- Closes the gear chamber on a toy quadcopter's arm and carries one of the rotor shaft's two bearings. Four per craft, so 400,000 a year.
- Datum: rotor axis, +x outward, +z to the belly.
- Arm: its chamber opens at z = −2. Outside it is 7.5 mm in radius round the rotor axis and 6.1 mm round x = −6.6, with 0.8 mm walls; its back is at z = 3, and from it rises the motor's sleeve, 5.5 mm in radius round x = −6.6. A wire channel, 6.4 mm wide outside with 1 mm walls, runs inboard and also needs closing as far as x = −29, where the frame's stub takes over.
- A screw ear on the arm at x = 9.2, z = 2 to 3, takes a 1.4 × 5 mm screw from the belly side.
- Bearing: bronze bush, 3 mm outside and 1.5 mm long, inner face at z = −2. It must sit true to the other bush in the arm.
- Propeller hub, 4.8 mm across, begins at z = −6.5 and floats by 0.2 mm.
- Thrust of 0.4 N presses the gear's hub on the bush toward −z. Pulling the propeller off its shaft by hand does the same with about 22 N.

Alignment comes first here: the load in flight is only 0.4 N, but both bushes must share one axis. Strength is set by the 22 N that pulls the propeller off. A lip 0.8 mm high therefore fits inside the arm's chamber with 0.03 mm of play and centres the cover.

The bush is pressed into a 2.9 mm seat. A 4.8 mm tower backs it and runs on to z = −5.8, which leaves 0.7 mm to the propeller's hub.

One screw at the tip and two side clips hold the cover. Each clip is about 1 mm thick and springs 0.5 mm over a free height of 5.15 mm, about 3 % strain. PA6 takes that, and injection moulding suits the number. A window beside each clip lets the mould form its barb without a slide.

When the propeller is pulled off, the clips, 6.5 mm inboard of the rotor axis, take 22 × 9.2 / 15.7 = 12.9 N between them and the screw 9.1 N. Beside the tower, 6.8 mm from the screw, the floor is 14.2 mm wide and 0.8 mm thick, and bends to about 9.1 × 6.8 / 1.51 = 41 MPa. Moist PA6 yields at about 45 MPa, so the floor holds there with little to spare.

The screw's ear does not hold. At its neck, 1.9 mm from the screw, it is only 3.4 mm wide and 0.8 mm thick, and bends to about 9.1 × 1.9 / 0.363 = 48 MPa: as drawn, the cover misses the 22 N. From its tip in to x = 6 the ear must become 1.2 mm thick, with the added 0.4 mm on the propeller's side, where the blades leave it over 2 mm. The neck then bends to 9.1 × 1.9 / 0.816 = 21 MPa. Even so, propellers must be pulled off the first mouldings, moist, before the mould is passed.

A tongue 0.8 mm thick, with a rib along its middle, closes the wire channel.

The model, in CadQuery:

```python
"""Pod cover."""

from math import asin, cos, degrees, radians, sin
import cadquery as cq

SKIN = 0.8
DRAFT, FINE_DRAFT = 1, 0.6
PILOT_D = 1.1
POST_D = 3.2
CUP_FLOOR = 1
FLOOR = -2
FLOOR_LOW = FLOOR - SKIN
ARM_TOP = 3
ARM_W = 6.4
STUB_END = -29
ARM_ROOF = ARM_TOP - SKIN
POD_R = 7.5
POD_TAIL_R = 6.1
TIP_X = 9.2
TIP_R = 2.1
RAMP_X = -16.5
CLIP_L, CLIP_T, CLIP_BARB, CLIP_SHIFT, CLIP_PLAY = 6, 1, 0.5, 1.4, 0.15
MODULE = 0.3
PINION_TEETH = 13
GEAR_TEETH = 31
MOTOR_X = -MODULE * (PINION_TEETH + GEAR_TEETH) / 2
BUSH_D, BUSH_L, BUSH_RELIEF_D, TOWER_D, TOWER_END, COVER_PLAY = 3, 1.5, 2.2, 4.8, -5.8, 0.03
PRESS = 0.1


def polar(r, angle):
    return r * cos(radians(angle)), r * sin(radians(angle))


def block(x0, x1, y0, y1, z0, z1, draft=0):
    """A rectangle raised from height z0 to z1; it narrows toward z1 by the draft."""
    plan = cq.Workplane("XY", origin=((x0 + x1) / 2, (y0 + y1) / 2, z0)).rect(x1 - x0, y1 - y0)
    return plan.extrude(z1 - z0, taper=draft)


def egg(r0, r1, apart=-MOTOR_X):
    """Two circles, r0 on the rotor's axis and r1 on the motor's, with their tangents."""
    lean = 90 + degrees(asin((r0 - r1) / apart))
    (x0, y0), (x1, y1) = polar(r0, lean), polar(r1, lean)
    return (
        cq.Workplane("XY", origin=(0, 0, FLOOR_LOW))
        .moveTo(x0, -y0)
        .threePointArc((r0, 0), (x0, y0))
        .lineTo(x1 - apart, y1)
        .threePointArc((-apart - r1, 0), (x1 - apart, -y1))
        .close()
    )


CLIP_LEAN = degrees(asin((POD_R - POD_TAIL_R) / -MOTOR_X))
CLIP_PLACES = [
    cq.Location((MOTOR_X, 0, 0), (0, 0, 1), s * (90 + CLIP_LEAN)) * cq.Location((POD_TAIL_R, -s * CLIP_SHIFT, 0))
    for s in (1, -1)
]

catch, lip = ARM_TOP + CLIP_PLAY, POD_R - SKIN - COVER_PLAY

# hooks over the pod's side
barb = (
    cq.Workplane("XZ")
    .polyline([(0.5, catch), (0.5, catch + 1.2), (0.1, catch + 1.2), (-CLIP_BARB, catch + 0.3), (-CLIP_BARB, catch)])
    .close()
    .extrude(CLIP_L / 2 - 1.05, both=True)
)
clip = (
    block(-1.5, CLIP_T, -CLIP_L / 2, CLIP_L / 2, FLOOR_LOW, FLOOR)
    .union(block(0.05, CLIP_T, -CLIP_L / 2, CLIP_L / 2, FLOOR, catch + 1.2, FINE_DRAFT))
    .union(barb)
)
window = block(-SKIN, 0.05, 1 - CLIP_L / 2, CLIP_L / 2 - 1, FLOOR_LOW, FLOOR)

cover = (
    egg(POD_R, POD_TAIL_R)
    .extrude(SKIN)
    .union(block(STUB_END + 0.3, MOTOR_X, -ARM_W / 2, ARM_W / 2, FLOOR_LOW, FLOOR))
    .union(cq.Workplane("XY", origin=(TIP_X, 0, FLOOR_LOW)).circle(TIP_R).extrude(SKIN))
    .union(block(POD_R - 1, TIP_X, -1.7, 1.7, FLOOR_LOW, FLOOR))
)
for place in CLIP_PLACES:
    cover = cover.union(cq.Workplane(obj=clip.val().moved(place)))
for place in CLIP_PLACES:
    cover = cover.cut(cq.Workplane(obj=window.val().moved(place)))

post = cq.Workplane("XY", origin=(TIP_X, 0, FLOOR)).circle(POST_D / 2).extrude(ARM_TOP - CUP_FLOOR - FLOOR, taper=FINE_DRAFT)
pilot = cq.Workplane("XY", origin=(TIP_X, 0, FLOOR_LOW)).circle(PILOT_D / 2).extrude(ARM_ROOF - FLOOR_LOW)
cover = cover.union(post).cut(pilot)

# Lip that pilots it in the pod, rib along the tongue, bearing tower
pod_lip = (
    cq.Workplane("XY", origin=(0, 0, FLOOR))
    .circle(lip)
    .circle(lip - SKIN)
    .extrude(0.8)
    .intersect(block(-2.5, POD_R, -POD_R, POD_R, FLOOR - 1, FLOOR + 2))
)
rib = block(STUB_END + 1.2, RAMP_X - 2, -SKIN / 2, SKIN / 2, FLOOR, FLOOR + 1, DRAFT)
tower = cq.Workplane("YX", origin=(0, 0, FLOOR_LOW)).circle(TOWER_D / 2).extrude(FLOOR_LOW - TOWER_END, taper=DRAFT)
cover = cover.union(pod_lip).union(rib).union(tower)

bore = cq.Workplane("YX", origin=(0, 0, FLOOR))
cover = (
    cover.cut(bore.circle((BUSH_D - PRESS) / 2).extrude(BUSH_L))
    .cut(bore.circle((BUSH_D + 0.4) / 2).extrude(0.3, taper=40))
    .cut(bore.circle(BUSH_RELIEF_D / 2).extrude(FLOOR - TOWER_END))
)

result = cover
```
